This is the cooking surface of a hot dog grill: a driven roller, 25 mm across, that browns sausages at up to 250 °C. We need 21,000 a year.

Take the food face of the drive-side wall as zero, outward positive. The roller turns in two PTFE bushings of 25.5 mm bore, one from −8 to +6, the other from −447 to −461. At the free end nothing stands in the way until −477. A sprocket closes the drive end: its shoulder sits at +6.2, and its hub behind that is 23.36 mm across and 7 mm long, with a 4 mm cross hole 3 mm from the shoulder.

A fixed 200 W heater rod, 8 mm across, lies on the axis. In some rollers a sensor rides on the floor of the bore. Sausages load a roller with about 3.2 N; a jam puts 3 N·m on the sprocket joint. It is wiped daily and touches food.

Food contact, heat and salt point to stainless 304, and a stock 25 × 1 mm tube needs no shaping outside. It is sawn, bored at one end and polished.

The thin wall heats fast: 0.28 kg through 180 K takes 25 kJ, about two minutes at 200 W before losses. It is still stiff; under its own weight and the food it sags less than 0.01 mm.

The length is 470 mm. The free end then stands 2.8 mm past its bushing when cold. It grows 1.8 mm and still has over 11 mm of room.

The drive end is bored to 23.3 mm for 8 mm, a press fit of 0.06 mm on the hub. After pressing, two punches dent the wall 0.8 mm into the hub's cross hole. At 3 N·m each dent would carry 3,000 / 23.3 = 129 N if the press fit slackened. Chamfers of 0.3 mm help the tube into sprocket and bushings.

The part in FreeCAD (millimetres):

```python
"""Roller. The driven end is at the origin."""

import FreeCAD as App
import Part
from FreeCAD import Vector

ROLLER_D = 25
ROLLER_L, ROLLER_WALL, ROLLER_SEAT, ROLLER_CHAMFER = 470, 1, 23.3, 0.3
STAKE_Z = 3
STAKE_R = 2
STAKE_DEEP = 0.8
HUB_L = 7
staked = True

rod = Part.makeCylinder(ROLLER_D / 2, ROLLER_L, Vector(0, 0, -ROLLER_L))
rims = [e for e in rod.Edges if isinstance(e.Curve, Part.Circle)]
tube = rod.makeChamfer(ROLLER_CHAMFER, rims)

bore = Part.makeCylinder(ROLLER_D / 2 - ROLLER_WALL, ROLLER_L, Vector(0, 0, -ROLLER_L))
seat = Part.makeCylinder(ROLLER_SEAT / 2, HUB_L + 1, Vector(0, 0, -HUB_L - 1))  # bored seat for the sprocket
mouth = Part.makeCone(
    ROLLER_SEAT / 2 + ROLLER_CHAMFER, ROLLER_SEAT / 2, ROLLER_CHAMFER, Vector(0, 0, 0), Vector(0, 0, -1)
)
tube = tube.cut(bore).cut(seat).cut(mouth)

if staked:  # once the sprocket is pressed in, two ball punches dent the wall into the cross hole of its hub
    punch_y = ROLLER_D / 2 + STAKE_R - STAKE_DEEP
    punches = [Vector(0, punch_y, -STAKE_Z), Vector(0, -punch_y, -STAKE_Z)]
    for p in punches:
        tube = tube.fuse(Part.makeSphere(STAKE_R + (ROLLER_D - ROLLER_SEAT) / 2, p))
    for p in punches:
        tube = tube.cut(Part.makeSphere(STAKE_R, p))
    tube = tube.common(rod)

result = tube
Part.show(result)
```
